The second arm of a folding wall lamp links its elbow to the joint of its shade, 215 mm from pivot to pivot. At the elbow, a collar tapped M13 × 1 takes 8 mm of the arm, which ends 15 mm from the pivot; an M3 set screw bears on it 5 mm from that end, 6 mm off the axis. At the other end, the shade joint has a shoulder 13 mm across, 38 mm short of its pivot, with an M11 × 1 spigot 14 mm long. Three leads in a 4.6 mm sleeve run inside, and enter at the elbow through a barbed nylon bushing made for a 10 mm hole. A spring clip made for a 10 mm bore earths the arm from within. The bending is greatest at the elbow's collar, 2.8 N·m. It is seen, in dry rooms, and 5,000 are needed a year.

Both threads and the clip's bore fit a stock tube, 13 × 1.5 mm in steel S235, so nothing needs turning down. The pivots and shoulders leave a length of 162 mm.

The elbow end is threaded for 9 mm, one more than the collar takes. A flat 7 mm long and 0.5 mm deep gives the set screw a seat, so the arm cannot unscrew. At the thread's root, 2.8 N·m over about 78 mm³ is 36 MPa, far below yield.

The far end is tapped M11 × 1 for 16 mm, 2 mm deeper than the spigot, which leaves a 1 mm wall. Its outer edge has a chamfer of only 0.3 mm, so the joint with the 13 mm shoulder looks continuous. The bore is deburred at the elbow end for the bushing, which keeps the leads off the steel edge. The outside is powder coated with the threads masked, and the bore stays bare, as the earth clip needs metal.

CAD program (CadQuery, mm):

```python
"""Outer arm."""

import cadquery as cq

OUTER_SPAN = 215
ARM_THREAD = (13, 1)
NECK_THREAD = (11, 1)
EDGE, LEAD_IN = 0.3, 0.7  # chamfers on edges and on thread ends
NIPPLE_FLATS = 12
TUBE_D = ARM_THREAD[0]
TUBE_BORE = 10
ENGAGED = 8
ARM_TAPPED = 16
COLLAR_REACH = 23
ARM_FLAT_L = 7
NECK_BACK = -38
ARM_START = COLLAR_REACH - ENGAGED
OUTER_ARM_L = OUTER_SPAN - ARM_START + NECK_BACK


def tube(length, flats=(), far_chamfer=LEAD_IN):
    """Arm tube, chamfered for its threads and deburred for the leads; flats: where those for the set screws start."""
    piece = (
        cq.Workplane("XY")
        .circle(TUBE_D / 2)
        .extrude(length)
        .faces("<Z").edges().chamfer(LEAD_IN)
        .faces(">Z").edges().chamfer(far_chamfer)
        .faces(">Z").workplane().hole(TUBE_BORE)
        .faces("<Z or >Z").edges(cq.selectors.RadiusNthSelector(0)).chamfer(EDGE)
    )
    for z in flats:
        piece = piece.cut(
            cq.Workplane("XY", origin=(0, (NIPPLE_FLATS + TUBE_D) / 2, z))
            .box(TUBE_D, TUBE_D, ARM_FLAT_L, centered=(True, True, False))
        )
    return piece


arm = (
    tube(OUTER_ARM_L, (0,), EDGE)
    .faces(">Z")
    .workplane(origin=(0, 0, OUTER_ARM_L))
    .hole(NECK_THREAD[0], ARM_TAPPED)
)

result = arm
```
